- Four of these carry a cross rail above the plastic cover of a tank-painting robot. They also support the cover.
- Datum: top of the deck. An M6 screw comes up through it, 14 mm long above the deck.
- Cover: underside at 81 mm, top at 84. It has 15 mm openings at the posts; at two of them these are slots, so that the cover slides off with the rail in place.
- Rail's foot: underside at 85, 18 mm wide, held by an M6 screw from above.
- Load on each, when the carriage drive pushes at its 300 N peak and the spray gun's mass swings far off the rail: up to 300 N sideways at the top and up to 250 N along the post.
- Outdoors. 160 a year.

Everything here is round and on one axis, so the post is turned from bright 6061-T6 bar and tapped M6, 16 deep, at both ends.

The body is 18 mm across up to 81 mm. There it steps down to a 14 mm neck, which passes the cover's 15 mm opening. The step leaves a 2 mm shoulder for the cover to rest on. The neck ends at 85, so the rail's foot clears the cover by 1 mm. The rail is clamped metal to metal and the cover stays free to slide.

At the deck the sideways load gives 300 x 85 / 565 = 45 MPa, counted round the threaded hole. That is low, and the stiffness helps the spray line more than the strength does.

CAD program (OpenSCAD, mm):

```openscad
// Rail post.

$fn = 96;

PITCH = [[3, 0.5], [4, 0.7], [5, 0.8], [6, 1.0], [8, 1.25], [10, 1.5], [12, 1.75]];
LEAD_IN = 0.5;
DECK_Z = 140;
DECK_T = 6;
DECK_TOP = DECK_Z + DECK_T;
COVER_TOP = 230;
COVER_T = 3;
RAIL_POST_D = 18;
RAIL_POST_NECK = 14;
RAIL_POST_TOP = 231;
eps = 0.01;

module drill(d, depth) {
    translate([0, 0, -depth])
        cylinder(d = d, h = depth + eps);
}

// A blind thread, drilled two pitches deeper.
module tap(m, depth) {
    pitch = lookup(m, PITCH);
    drill(m, depth);
    drill(m - pitch, depth + 2 * pitch);
}

shoulder = COVER_TOP - COVER_T - DECK_TOP;
top = RAIL_POST_TOP - DECK_TOP;

difference() {
    rotate_extrude()
        polygon([
            [0, 0],
            [RAIL_POST_D / 2 - LEAD_IN, 0],
            [RAIL_POST_D / 2, LEAD_IN],
            [RAIL_POST_D / 2, shoulder],
            [RAIL_POST_NECK / 2, shoulder],
            [RAIL_POST_NECK / 2, top - LEAD_IN],
            [RAIL_POST_NECK / 2 - LEAD_IN, top],
            [0, top]
        ]);
    rotate([180, 0, 0]) tap(6, 16);
    translate([0, 0, top]) tap(6, 16);
}
```
